Between the two floors of a kennel a beam runs from front to back, and a removable divider slides along its top on catches that reach 4 mm below the sills' top edge. The sills stand 680 mm apart; at each end a 3 mm plate, 60 mm wide and 30 mm high, is welded all round over the beam's mouth and held 0.6 mm off the sill, the floors leave a gap 28 mm wide for the beam, and drip strips are welded to its flanks with legs from 26 to 38 mm below the sills' top. With the divider out, a 40 kg dog may stand on its middle, and 2,000 a year are needed.

Height follows from what touches the beam. Its top lies 4 mm below the sills' top, where the catches run, and the strips' legs begin 26 mm below. A tube 30 mm high reaches down to 34 mm and gives those legs 8 mm to be welded to; a 20 mm tube would miss them. A width of 20 mm leaves 4 mm to each floor.

The dog's 400 N at mid-length gives 67 N m, or about 96 MPa in S235 with a 1 mm wall, counted at the small hole below, and about 1 mm of sag.

The tube is sawn square to 672.8 mm, which is 680 less two plates and their two gaps. Since the plates seal it, a 3 mm vent in the underside lets heated air out during welding and the baking of the powder coat, where no urine runs in from above.

The model, in CadQuery:

```python
"""Beam, lying along x with its vent down; the origin is its middle, 19 mm below the sills' top edge."""

import cadquery as cq

DEPTH = 720
TUBE = 20
CORNER = 2
WALL = 1
INNER_D = DEPTH - 2 * TUBE
RIVET_HEAD = 0.6
BEAM_H = 30
BEAM_END_T = 3
VENT = 3
BEAM_L = INNER_D - 2 * (RIVET_HEAD + BEAM_END_T)


def bar(length, w, h, corner):
    return cq.Workplane("XY").box(length, w, h).edges("|X").fillet(corner)


def tube(length, w=TUBE, h=TUBE, wall=WALL):
    bore = bar(length, w - 2 * wall, h - 2 * wall, CORNER - wall)
    return bar(length, w, h, CORNER).cut(bore)


vent = (
    cq.Workplane("XY", origin=(0, 0, -BEAM_H / 2))
    .circle(VENT / 2)
    .extrude(2 * WALL)
)

result = tube(BEAM_L, h=BEAM_H).cut(vent)
```
